The cloth body of a crib hangs from a rim. This length of it joins the head on one column to the socket where the drop side latches.

Datum: centre of the whole rim, at mid-height. The head's face is at x -40, y 445, and its tenon reaches 31 mm straight into your piece. From x -71.5 the rim curves towards the bed's side about a centre at x -71.5, y 265, with its middle line at 180 mm radius. Your piece ends after 43° of curve, where the socket's tenon enters 25 mm. Both neighbours are 20 mm wide and 35 mm tall with 6 mm corners, and must look continuous with yours. One 4 mm blind rivet holds each tenon from below, about 15 mm in.

The cloth's edge is a 5 mm bead on a 2 mm flap; it must slide in lengthwise from the inside face. With the side down, someone may lean 200 N on the socket, 193 mm along x from the head's face and 101 mm along y from the head's middle line. Quantity: 50,000 a year.

The section has to hold a bead and meet its neighbours flush, and it is the same all along, so it is an extrusion: 6063 aluminium, 20 x 35 mm, wall 1.5 mm. A 6 mm groove with a 2.4 mm slit is part of the profile, on the inside face at mid-height, where bending stresses it least.

The lean gives 200 x 193 = 38,600 N·mm at the head. Over a section modulus of about 1190 mm³ that is 32 MPa. The lean also twists the tube by 200 x 101 = 20,200 N·mm. The 1.5 mm wall encloses about 555 mm², so that is about 12 MPa of shear. Together they come to about 39 MPa, well below what the alloy carries in T6.

The tube is bent while soft and aged afterwards, because hardened tube would be likelier to crack or flatten round the groove. The 180 mm radius is nine times the 20 mm width. The first 31.5 mm stay straight for the head's tenon. Two 4.2 mm rivet holes are drilled from below, out of sight, and the piece is powder coated before any plastic joins it.

CAD program (FreeCAD, mm):

```python
"""Far rim."""

import math

import FreeCAD as App
import Part
from FreeCAD import Vector

RIVET_HOLE = 4.2
TUBE_WALL = 1.5
RIM_W = 523
RIM_L = 910
RIM_R = 190
RIM = (20, 35, 6)
BEND_R = RIM_R - RIM[0] / 2
CX, CY = RIM_W / 2 - RIM_R, RIM_L / 2 - RIM_R
GROOVE_D = 6
GROOVE_U = -5.8
GROOVE_SLIT = 2.4
HEAD_W = 80
RIM_RIVET = 15
JOINT = 26
SOCKET = 21

Z = Vector(0, 0, 1)


def shrunk(size, wall):
    return size[0] - 2 * wall, size[1] - 2 * wall, max(size[2] - wall, 1)


def rounded(width, height, radius):
    corner = Vector(radius - width / 2, radius - height / 2, 0)
    core = Part.makePlane(width - 2 * radius, height - 2 * radius, corner)
    return core.makeOffset2D(radius)


def groove_disc(radius):
    """A disc on the groove's centre, its seam on the side of the slit."""
    centre = Vector(GROOVE_U, 0, 0)
    disc = Part.Face(Part.Wire(Part.makeCircle(radius, centre, Z)))
    return disc.rotated(centre, Z, 180)


def rim_section():
    # groove for the welt
    cavity = rounded(*shrunk(RIM, TUBE_WALL)).cut(groove_disc(GROOVE_D / 2 + 1.3))
    slit = Part.makePlane(
        GROOVE_D, GROOVE_SLIT, Vector(GROOVE_U - GROOVE_D, -GROOVE_SLIT / 2, 0)
    )
    profile = rounded(*RIM).cut(cavity).cut(groove_disc(GROOVE_D / 2)).cut(slit)
    return profile.Faces[0]


RIVET_ARC = 60 * (RIM_RIVET - 1) / BEND_R
socket_rivet = math.radians(180 - JOINT - SOCKET - RIVET_ARC)
RIM_HOLES = [
    (-HEAD_W / 2 - RIM_RIVET, CY + BEND_R),
    (-CX + BEND_R * math.cos(socket_rivet), CY + BEND_R * math.sin(socket_rivet)),
]

# The section stands where the bend starts, its x axis pointing out of the rim
section = rim_section()
section.Placement = App.Placement(
    Vector(-CX, CY + BEND_R, 0),
    App.Rotation(Vector(0, 1, 0), Vector(0, 0, 1), Vector(1, 0, 0)),
)
straight = section.extrude(Vector(CX - HEAD_W / 2, 0, 0))
bend = section.revolve(Vector(-CX, CY, 0), Z, 90 - JOINT - SOCKET)

# Holes through the bottom wall only
rivets = [
    Part.makeCylinder(RIVET_HOLE / 2, 12, Vector(x, y, -RIM[1] / 2 - 6))
    for x, y in RIM_HOLES
]

result = straight.fuse(bend).cut(rivets).removeSplitter()
Part.show(result)
```
